Job: carry the rear bearing of a joint's motor and close the motor off from the encoders. 1,500 a year. Heights run forward from the housing's rear face.

The housing centres the plate in a 72 mm bore, 1.5 mm deep behind that face. M2.5 threads lie on 65 mm at 33°, 45° and 57°, repeated every 90°. The first of each three is for this plate; pillars and cover screws use the rest. Two 2 mm dowels pass at 70° and 255° on 66.5 mm.

The bearing, 25 × 32 × 4, sits at 0 to 4 and must slide. A wave washer, 28.5 × 31.7 mm, pushes it forward with 19 N and needs 0.8 mm of height. Windings begin at radius 21.5. A steel shield, 59 mm across and 0.46 mm thick with a 36.6 mm bore, is glued to the plate's front face round the hub. Behind, a 56 mm encoder disc turns with its foremost face, 41 mm across, at −2.2, and its 27.2 mm sleeve reaches the bearing. A lead plug, 5.1 × 17.8 mm, stands at (31.3, −1.27); its leads come from x 22.5.

With 19 N of preload the plate needs accuracy more than strength. It is 6061 aluminium, turned from bar, with rim, seating face and bearing seat cut in one chucking.

The disc is 2 mm thick. A hub 36 mm across stands forward inside the windings, so the bearing adds no length behind the motor. The seat is 32.01 mm, free enough for the bearing to slide, with 2 mm of wall. It runs 0.8 mm deeper than the bearing for the washer, which rests on a lip with a 28.4 mm bore; the encoder's sleeve turns in that with 0.6 mm of air.

The rear face is relieved by 0.3 mm inside 58 mm, which gives the encoder disc 0.5 mm. One window, 13 × 18.4 mm, passes plug and leads together; at one corner only about 0.7 mm of rim is left, so the plate needs care in handling. All twelve screw positions are drilled through.

The model, in FreeCAD:

```python
"""Rear plate. Z = 0 is its own rear face, 2 mm behind the housing's rear face; Z runs forward."""

import math
import FreeCAD as App
import Part
from FreeCAD import Vector

PILOT = 0.01  # the rim's play in the housing's bore, on the diameter
FREE_SEAT = 0.01
EDGE = 0.3
FINE_EDGE = 0.2
LENGTH = 70.4
FLANGE_H, SPLINE_H, RACE_PROUD, RING_H, BRIM_H = 3, 6.5, 1, 16, 3
FRONT_FLANGE_H = 8
WAIST_H = 9
REAR_FLANGE_H = 5
HOUSING_H = FRONT_FLANGE_H + WAIST_H + REAR_FLANGE_H
Z_FLANGE = LENGTH - FLANGE_H
Z_SPLINE = Z_FLANGE - SPLINE_H
Z_RING_TOP = Z_SPLINE - RACE_PROUD
Z_RING = Z_RING_TOP - RING_H
Z_FRONT = Z_RING - BRIM_H
Z_REAR = Z_FRONT - HOUSING_H
M25_CLEAR = 2.9
REAR_BEARING = (25, 32, 4, 27.4)  # 6705, free to slide in the rear plate
REAR_SEAT_D, REAR_BEARING_H = REAR_BEARING[1:3]
STATOR_ENTRY_D = 60.5
PLATE_D = 72
PLATE_H = 2
REAR_PCD = 65
PLATE_ANGLES, PILLAR_ANGLES, CAP_ANGLES = ([first + k * 90 for k in range(4)] for first in (33, 45, 57))
REAR_ANGLES = sorted(PLATE_ANGLES + PILLAR_ANGLES + CAP_ANGLES)
DOWEL_D = 2
DOWEL_ANGLES = (70, 255)
DOWEL_PCD = STATOR_ENTRY_D + 3 * DOWEL_D  # each stands 1.5 diameters from the stator's bore
DOWEL_CLEAR = 2.1
PLATE_HUB_D, PLATE_BORE, PLATE_RELIEF_D, PLATE_RELIEF_H = 36, 28.4, 58, 0.3
WASHER_ROOM = 0.8
Z_PLATE = Z_REAR - PLATE_H
Z_REAR_BEARING = Z_PLATE + PLATE_H
Z_REAR_SHOULDER = Z_REAR_BEARING + REAR_BEARING_H
Z_WASHER = Z_REAR_BEARING - WASHER_ROOM
MOTOR_SOCKET = (17.8, 5.1, 3.5, 7, 2.54, 0.64, 1)  # 2.54 mm socket strip: four pins for each phase, two for the thermistor
MOTOR_AT = (31.3, -MOTOR_SOCKET[4] / 2)
PLUG_L, PLUG_W = MOTOR_SOCKET[:2]
PLUG_PLAY = 0.6
WINDOW_W, WINDOW_R = 13, 2
WINDOW_AT = (MOTOR_AT[0] + (PLUG_W + PLUG_PLAY - WINDOW_W) / 2, MOTOR_AT[1])


def turned(datum, outside, inside):
    """A turned piece's two contours, as rows (diameter, height, chamfer) from the bottom up, measured from its datum face."""
    return [[(row[0], row[1] - datum, row[2] if len(row) > 2 else 0) for row in rows] for rows in (outside, inside)]


REAR_PLATE = turned(
    Z_PLATE,
    [(PLATE_D - PILOT, Z_PLATE, FINE_EDGE), (PLATE_D - PILOT, Z_REAR, EDGE), (PLATE_HUB_D, Z_REAR), (PLATE_HUB_D, Z_REAR_SHOULDER, EDGE)],
    [(PLATE_RELIEF_D + 2 * PLATE_RELIEF_H, Z_PLATE), (PLATE_RELIEF_D, Z_PLATE + PLATE_RELIEF_H),
     (PLATE_BORE, Z_PLATE + PLATE_RELIEF_H, FINE_EDGE), (PLATE_BORE, Z_WASHER),
     (REAR_SEAT_D + FREE_SEAT, Z_WASHER), (REAR_SEAT_D + FREE_SEAT, Z_REAR_SHOULDER, EDGE)])


def polar(radius, angle):
    return radius * math.cos(math.radians(angle)), radius * math.sin(math.radians(angle))


def bolt_circle(pcd, angles, z=0):
    return [Vector(*polar(pcd / 2, angle), z) for angle in angles]


def corners(contours):
    """The corners of a turned piece's half section: up the outside, down the inside, chamfers cut."""
    outside, inside = contours
    rows = [(Vector(d / 2, 0, z), edge) for d, z, edge in outside + inside[::-1]]
    points = []
    for k, (point, edge) in enumerate(rows):
        neighbours = rows[k - 1][0], rows[(k + 1) % len(rows)][0]
        points += [point + (other - point).normalize() * edge for other in neighbours] if edge else [point]
    return points


def half_section(contours):
    points = corners(contours)
    return Part.Face(Part.makePolygon(points + points[:1]))


def lead_window():
    """The way for the motor's leads and their plug through shield and rear plate."""
    length = PLUG_L + PLUG_PLAY
    corner = Vector(WINDOW_AT[0] - WINDOW_W / 2, WINDOW_AT[1] - length / 2, 0)
    window = Part.makeBox(WINDOW_W, length, PLATE_H, corner)
    upright = [e for e in window.Edges if abs(e.CenterOfMass.z - PLATE_H / 2) < 1e-6]
    return window.makeFillet(WINDOW_R, upright)


plate = half_section(REAR_PLATE).revolve(Vector(0, 0, 0), Vector(0, 0, 1), 360)
plate = plate.cut(lead_window())
holes = [Part.makeCylinder(M25_CLEAR / 2, PLATE_H + 2, at) for at in bolt_circle(REAR_PCD, REAR_ANGLES, -1)]
holes += [Part.makeCylinder(DOWEL_CLEAR / 2, PLATE_H + 2, at) for at in bolt_circle(DOWEL_PCD, DOWEL_ANGLES, -1)]
plate = plate.cut(holes)

result = plate
Part.show(result)
```
